Beside the elbow of a welding robot, a motor's lead and a feeder's lead hang in the open and need shielding from spatter, which comes from in front and from below. The elbow's flat front face has two M4 threads, one 38 mm above the other; measure outward, upward and rearward from the lower one. The leads leave glands in a side wall 36 mm outward, about 52 mm up and 50 to 100 mm rearward. The motor's plug sits 93 mm outward, 60 mm up and 40 to 70 mm rearward, and the motor's body begins 72 mm up. The socket block that the plug screws into hangs lower, to 50 mm up; it lies 82 to 104 mm outward and 18 to 40 mm rearward. The feeder's lead ends in a round M24 panel connector, which this part must also carry, with its plug accessible from below. 400 are made a year.

Spatter comes from two sides, so the guard has two walls: one blank of 1.5 mm DC01 with a single bend, laser-cut and powder-coated. Top, back and outer end stay open for hands and air.

The front wall lies on the elbow's face, held through two 4.5 mm holes. It ends 64 mm up, below the motor. Its lower outer edge rises outward at 36°, and from that edge the second wall runs 78 mm rearward over a length of 68 mm, under the motor's plug. Because this wall slopes, the connector in it points down and outward, where a hand reaches its plug.

The connector's hole is 24.5 mm, 50 mm behind the front and 36 mm along the edge, well away from the bend, so that its nut lies flat. The second wall begins 26 mm outward of the side wall, and the rearmost gland, 100 mm back, lies beyond its end. Where the leads leave their glands, the guard therefore shields them from the front only. The motor's lead enters its plug from behind, 70 mm back, so only about its last 8 mm lie over the second wall: by itself, the guard leaves nearly all of this lead open to spatter from below, and the feeder's lead for 6 mm beside its gland. A longer wall would stand in the way of another lead, which leaves the side wall 98 mm back and 19 mm up. The leads' designer is therefore asked for a wrap-around sleeve of silicone-coated glass fibre, 10 mm in bore and with its seam on top, on each 9 mm lead from its gland to its connector: about 55 mm on the motor's and 35 mm on the feeder's.

The model, in FreeCAD:

```python
"""Lead guard. Shields a motor's lead and a feeder's lead from spatter, and carries the feeder's connector.

x runs outward, y rearward and z up; the elbow's lower M4 thread is at (14, -164.5, 57), not at the origin.
"""

import math
import FreeCAD as App
import Part
from FreeCAD import Vector

CLEARANCE = {4: 4.5}


def polar(r, angle):
    return r * math.cos(math.radians(angle)), r * math.sin(math.radians(angle))


def outline(corners):
    """A face in XY through corners (u, v) or (u, v, radius)."""
    points = [Vector(c[0], c[1], 0) for c in corners]
    bends = []
    for k, here in enumerate(points):
        r = corners[k][2] if len(corners[k]) > 2 else 0
        if not r:
            bends.append((here, None, here))
            continue
        into = (here - points[k - 1]).normalize()
        out = (points[(k + 1) % len(points)] - here).normalize()
        half = into.getAngle(out) / 2
        reach = r * math.tan(half)
        middle = here + (out - into).normalize() * (r / math.cos(half) - r)
        bends.append((here - into * reach, middle, here + out * reach))
    edges = []
    for (start, middle, end), following in zip(bends, bends[1:] + bends[:1]):
        if middle is not None:
            edges.append(Part.Arc(start, middle, end).toShape())
        edges.append(Part.LineSegment(end, following[0]).toShape())
    return Part.Face(Part.Wire(edges))


NECK_FRONT = -166
GUARD_SPOTS = [(14, 57), (14, 95)]
SHEET, SHEET_BEND = 1.5, 1.5
GUARD_FROM, GUARD_ANGLE, GUARD_LENGTH, GUARD_DEPTH = (76, 70), 36, 68, 78
c, s = polar(1, GUARD_ANGLE)
GUARD_EDGE = App.Placement(
    Vector(GUARD_FROM[0], NECK_FRONT + SHEET, GUARD_FROM[1]),
    App.Rotation(Vector(0, -1, 0), Vector(s, 0, -c), Vector(c, 0, s), "ZXY"),
)
FEEDER_PLUG = GUARD_EDGE.multVec(Vector(-50, 0, 36))

# x outward, y up and z forward
face = App.Placement(Vector(0, NECK_FRONT + SHEET, 0), App.Rotation(Vector(1, 0, 0), 90))
lap = SHEET + SHEET_BEND + 1
a, b = ((p.x, p.z) for p in (GUARD_EDGE.multVec(Vector(0, -lap, z)) for z in (0, GUARD_LENGTH)))

plate = outline([(7, 50, 2), (42, 50, 4), a, b, (122, 121, 2), (58, 121, 4), (38, 102, 4), (7, 102, 2)])
plate = plate.extrude(Vector(0, 0, SHEET))
plate.Placement = face

# The section of the bent sheet, with its short leg lapping the plate
strip = outline([
    (SHEET, -lap - 1),
    (SHEET, 0, SHEET_BEND + SHEET),
    (-GUARD_DEPTH, 0),
    (-GUARD_DEPTH, -SHEET),
    (0, -SHEET, SHEET_BEND),
    (0, -lap - 1),
])
strip = strip.extrude(Vector(0, 0, GUARD_LENGTH))
strip.Placement = GUARD_EDGE

guard = plate.fuse(strip).removeSplitter()

holes = [Part.makeCylinder(CLEARANCE[4] / 2, SHEET, Vector(x, NECK_FRONT, z), Vector(0, 1, 0)) for x, z in GUARD_SPOTS]
holes.append(Part.makeCylinder(24.5 / 2, SHEET, FEEDER_PLUG, Vector(-s, 0, c)))

result = guard.cut(holes)
Part.show(result)
```
